- One leg carries one side of an 88 kg spraying drone and has two feet.
- Datum: ground below the craft's centre; x outward, y lengthwise, z up.
- Upper ends: vertical sockets, 25.5 mm bore, at x = 190, y = ±240, from z = 305 to 342. An M6 bolt crosses each along x at z = 326.
- Tank: two M6 bolts along x at y = ±32, z = 98, in sleeves 10 mm across. The leg's inner side bears at x = 210 there.
- Stance: the feet of both legs at least 500 mm apart across, and ground contact at least 500 mm long overall.
- Below z = 200 the tank's side is at x = 203; stay outside it.
- Load: landing at twice the weight, 432 N a foot.
- Wet crops, mud, chemicals.
- 8,000 a year.

One bent tube can be both feet, both struts and the tank's side support, with no welds to weaken it. It is 25 x 2 mm 6061, bent in the T4 temper to a radius of 56 mm and then aged to T6; annealed tube wouldn't harden by ageing alone.

From each socket the tube runs down and out to a knee at y = 387, then back to a foot at x = 278. Each foot has about 92 mm of flat. The middle rises to z = 98 and runs straight past the tank bolts. The feet stand 556 mm apart across.

The knee is the worst place. If the socket alone holds the leg, 432 N at the end of the flat farthest from the knee has a lever of 205 mm: 89 N m / 770 mm³ = 115 MPa, about half of yield.

The top bend ends at the socket's mouth, so only straight tube is gripped. Cross holes are 6.6 mm for the socket bolts and 10.5 for the tank sleeves.

The part in CadQuery (millimetres):

```python
"""Landing leg."""

from math import tan
import cadquery as cq

CLEAR = {3: 3.4, 4: 4.5, 5: 5.5, 6: 6.6, 8: 9}  # ISO 273 medium


def both(x, *ys):
    return [(side * x, y) for side in (1, -1) for y in ys]


MODULE_X = 190
LEG_D, LEG_WALL, LEG_BEND, SOCKET_Y_LEG = 25, 2, 56, 240
MODULE_Z = 334
MODULE_RAIL = (40, 20, 2)
SOCKET_Z = MODULE_Z + 8
LEG_BOLT_Z = 326
TANK_PARTING = 193
BOSS_RISE = 95
FRAME_FACE = MODULE_X + MODULE_RAIL[0] / 2
LOW_BOSS_Z = TANK_PARTING - BOSS_RISE
LOW_BOSS_YS = (-32, 32)
SPACER_HOLE = 10.5
LEG = [(MODULE_X, SOCKET_Y_LEG, SOCKET_Z), (MODULE_X, SOCKET_Y_LEG, 277), (238, 407, 150), (278, 308, LEG_D / 2), (278, 158, LEG_D / 2), (FRAME_FACE + LEG_D / 2, 82, LOW_BOSS_Z)]


def hole(spots, d, x0, x1):
    return cq.Workplane("YZ", origin=(x0, 0, 0)).pushPoints(spots).circle(d / 2).extrude(x1 - x0)


def leg_corners():
    return [(x, -y, z) for x, y, z in LEG] + LEG[::-1]


def leg_path():
    corners = [cq.Vector(*c) for c in leg_corners()]
    edges = []
    start = corners[0]
    for a, b, c in zip(corners, corners[1:], corners[2:]):
        into, out = (b - a).normalized(), (c - b).normalized()
        back = LEG_BEND * tan(into.getAngle(out) / 2)
        bend = b - into * back
        edges.append(cq.Edge.makeLine(start, bend))
        start = b + out * back
        edges.append(cq.Edge.makeTangentArc(bend, into, start))
    edges.append(cq.Edge.makeLine(start, corners[-1]))
    return cq.Workplane(obj=cq.Wire.assembleEdges(edges))


LEG_HOLES, SLEEVE_HOLES = both(SOCKET_Y_LEG, LEG_BOLT_Z), [(y, LOW_BOSS_Z) for y in LOW_BOSS_YS]

leg = (
    cq.Workplane("XY", origin=leg_corners()[0])
    .circle(LEG_D / 2)
    .circle(LEG_D / 2 - LEG_WALL)
    .sweep(leg_path())
    .cut(hole(LEG_HOLES, CLEAR[6], MODULE_X - LEG_D, MODULE_X + LEG_D))
    .cut(hole(SLEEVE_HOLES, SPACER_HOLE, FRAME_FACE - 1, FRAME_FACE + LEG_D + 1))
)

result = leg
```
